To fit different hips, each leg of an exoskeleton slides in and out on two parallel rods, 52 mm apart. Design the rod; we need 40 a year.

Measure from the side bracket's inner face. The bracket has a 16 mm bore, 9 mm deep, and an M6 screw comes through its floor to hold the rod. On the other side, a slit clamp with a 16 mm bore, 36 mm long, grips the rod. The clamp's near face stands 32 mm away at the usual setting and 67 mm at the widest. Even with the clamp loose, a rod must not slide out.

At worst the leg twists the pair with 105 N m, which is 2 kN across each rod. The machine is worn, so every gram counts. Indoor use, with sweat.

The length follows from the widest setting: 9 in the bracket, 67 free, 36 in the clamp and 3 for a circlip beyond it make 115 mm. The circlip sits in a groove 2 mm from the end and meets the clamp's far face before the rod can leave.

With both ends held, 2 kN over 67 mm bends the rod with 67 N m. An 11 mm bore leaves 312 mm³ of section, so 215 MPa. That asks for 7075-T6, which yields near 500. The bracket's hold is short, so I want a test at the widest setting.

The bore runs 85 mm from the clamp end and saves about 23 g a rod. The last 30 mm stay solid for the M6 thread, 12 mm deep. The rod must measure 15.98 mm after anodising to slide. The coat adds 0.01 to 0.02 mm to the diameter, so the rod is turned that much smaller.

The model, in CadQuery:

```python
"""Width rod. z = 0 is its end in the bracket, 9 mm deep from the bracket's inner face, and z runs toward the clamp."""

import cadquery as cq

FIT = 0.02  # off a shaft that slides into its seat
LEAD = 0.5  # lead-in chamfer
PITCH = {3: 0.5, 4: 0.7, 5: 0.8, 6: 1.0}  # ISO 261 coarse
TAP_DRILL = {3: 2.5, 4: 3.3, 5: 4.2, 6: 5.0}
RUN_OUT = 3  # pitches of drilled hole under a blind thread
ROD_D = 16
ROD_L = 115
ROD_BORE = (11, 85)
ROD_THREAD = 12
ROD_CLIP, ROD_CLIP_EDGE = (15.2, 1, 1.1), 2  # DIN 471 16 x 1 keeps the rod in the clamp: groove, ring, groove's width


def tapped(body, face, size, depth):
    """A blind thread in the middle of a face, with the drilled run-out under it."""
    body = body.faces(face).workplane().hole(size, depth)
    return body.faces(face).workplane().hole(TAP_DRILL[size], depth + RUN_OUT * PITCH[size])


ROD_GROOVE = (ROD_L - ROD_CLIP_EDGE - ROD_CLIP[2], ROD_L - ROD_CLIP_EDGE)

rod = (
    cq.Workplane("XY")
    .circle((ROD_D - FIT) / 2)
    .extrude(ROD_L)
    .faces("<Z or >Z")
    .edges()
    .chamfer(LEAD)
    .faces(">Z")
    .workplane()
    .hole(*ROD_BORE)
)

groove = (
    cq.Workplane("XY", origin=(0, 0, ROD_GROOVE[0]))
    .circle(ROD_D / 2)
    .circle(ROD_CLIP[0] / 2)
    .extrude(ROD_CLIP[2])
)
rod = rod.cut(groove)

rod = tapped(rod, "<Z", 6, ROD_THREAD)

result = rod
```
